On the rear end of each wound tooth in a servo motor's stator sits a cap that insulates the end turns and holds the coil's two terminals, 240,000 a year, at about 110 °C and later cast in resin. Taking radii from the motor's axis and heights from the stack's end, the tooth is 4 mm wide from 14.8 to 24.5 mm, with pegs 1.6 mm across and 0.25 mm high at 17.5 and 24.5 mm, and slot film stands 2.5 mm up its sides. The coil of 0.3 mm wire builds up 3.3 mm and starts at the bottom, two 0.8 mm pins stand at 25.6 mm radius, 5° to each side, each taking four turns of wire, a circuit board must rest at 6.8 mm, and everything stays inside its 30° sector between 13.85 and 27.5 mm radius.

The cap must insulate, stay stiff under winding tension and hold pins while they are soldered, so it is moulded in flame-retardant PBT with 30% glass. It parts at the face on the stack, and the flanges taper away from there.

The saddle is 3 mm high and as wide as the tooth. Its 0.5 mm edge rounding starts where the film ends, at 2.5 mm, so the wire bends over plastic. With 3.3 mm of wire on it the coil reaches 6.3 mm, and the inner flange stands 6.5 mm.

The outer flange thickens to 2 mm behind the coil. There the pins press 2.5 mm deep into 0.75 mm holes. This block stops at 5 mm, which leaves 1.8 mm under the board for 1.2 mm of wrapped wire; the ears beside it rise to 6.8 mm and carry the board. A 1 mm slot leads the wire's start out from under the turns. Two shallow recesses clear the pegs.

The part in FreeCAD (millimetres):

```python
"""Terminal cap. The rear cap: it holds the coil's two pins, and the connection board rests on the ears beside them."""

import math
import FreeCAD as App
import Part
from FreeCAD import Vector

TEETH = 12
TOOTH_W = 4
YOKE = 24.5  # from the axis to the yoke's flat underside
SHOE = 14.8  # from the axis to the root of the shoe
DIMPLE_D, DIMPLE_H, DIMPLE_AT = 1.6, 0.25, (17.5, 24.5)  # half-sheared pegs, which interlock the sheets of a stack
LINER_LAP = 2.5  # of the film past the stack, and of its two flaps over each other: the creepage to the core
SADDLE_H = 3
INSULATOR_WALL = 0.85
INSULATOR_FLANGE, INSULATOR_REACH = 5, 6.5  # past the stack: the block that holds the pins, and the inner flange
TERMINAL_BLOCK = (2, 7.2)  # thickness and width of the rear cap's outer flange, where it holds the pins
WIRE_SLOT = 1  # leads the start of the wire out from under the turns
STAND_OFF = 6.8  # from the stack to the connection board
TERMINAL_R, TERMINAL_SPREAD = 25.6, 5  # the pins' circle, and their degrees to each side of the tooth
TERMINAL_SEAT = 0.75
TERMINAL_DEPTH = 2.5
COIL_GAP = 0.1  # a side, from the flanges to the edges of the tooth's sector
SECTOR = 360 / TEETH
TERMINAL_ANGLES = (-TERMINAL_SPREAD, TERMINAL_SPREAD)


def polar(r, degrees):
    return r * math.cos(math.radians(degrees)), r * math.sin(math.radians(degrees))


def around(r, angles):
    return [polar(r, a) for a in angles]


def lean(depth, degrees):
    return depth * math.tan(math.radians(degrees))


def flange_width(x):
    return lean(x, SECTOR / 2) - COIL_GAP


def tapered_block(x, z, thick, wide, high, taper):
    """A block centred on (x, 0) that stands on z; its four sides lean inwards by the taper."""
    inset = lean(high, taper)
    block = Part.makeWedge(x - thick / 2, z, -wide / 2, -wide / 2 + inset, x - thick / 2 + inset,
                           x + thick / 2, z + high, wide / 2, wide / 2 - inset, x + thick / 2 - inset)
    return block.rotated(Vector(0, 0, 0), Vector(1, 0, 0), 90)  # a wedge tapers along y


def insulator_flanges(outer_high):
    """(middle, thickness, width, height) of the inner and the outer flange."""
    return [(SHOE - INSULATOR_WALL / 2, INSULATOR_WALL, 2 * flange_width(SHOE - INSULATOR_WALL), INSULATOR_REACH),
            (YOKE + INSULATOR_WALL / 2, INSULATOR_WALL, 2 * flange_width(YOKE), outer_high)]


def terminal_flanges():
    thick, wide = TERMINAL_BLOCK
    return [*insulator_flanges(STAND_OFF), (YOKE + thick / 2, thick, wide, INSULATOR_FLANGE)]


def saddle_between(flanges):
    """It stands on an end of the stack and carries the end turns."""
    length = YOKE - SHOE + INSULATOR_WALL
    cap = Part.makeBox(length, TOOTH_W, SADDLE_H, Vector((SHOE + YOKE - length) / 2, -TOOTH_W / 2, 0))
    top_edges = [e for e in cap.Edges if e.CenterOfMass.z > SADDLE_H - 0.01 and e.BoundBox.XLength > 1]
    cap = cap.makeFillet(SADDLE_H - LINER_LAP, top_edges)
    for x, thick, wide, high in flanges:
        cap = cap.fuse(tapered_block(x, 0, thick, wide, high, 0.5)).removeSplitter()
    return cap


cap = saddle_between(terminal_flanges())
for z, wide in ((INSULATOR_FLANGE, TERMINAL_BLOCK[1]), (SADDLE_H, WIRE_SLOT)):  # room to wrap the pins, and the slot for the wire's start
    cap = cap.cut(tapered_block(YOKE, z, 3 * TERMINAL_BLOCK[0], wide, STAND_OFF, -1)).removeSplitter()
for x, y in around(TERMINAL_R, TERMINAL_ANGLES):
    cap = cap.cut(Part.makeCylinder(TERMINAL_SEAT / 2, TERMINAL_DEPTH, Vector(x, y, INSULATOR_FLANGE - TERMINAL_DEPTH)))
for x in DIMPLE_AT:  # it sits on the last sheet's pegs
    cap = cap.cut(Part.makeCylinder(DIMPLE_D / 2 + 0.1, DIMPLE_H + 0.15, Vector(x, 0, 0)))

result = cap.removeSplitter()
Part.show(result)
```
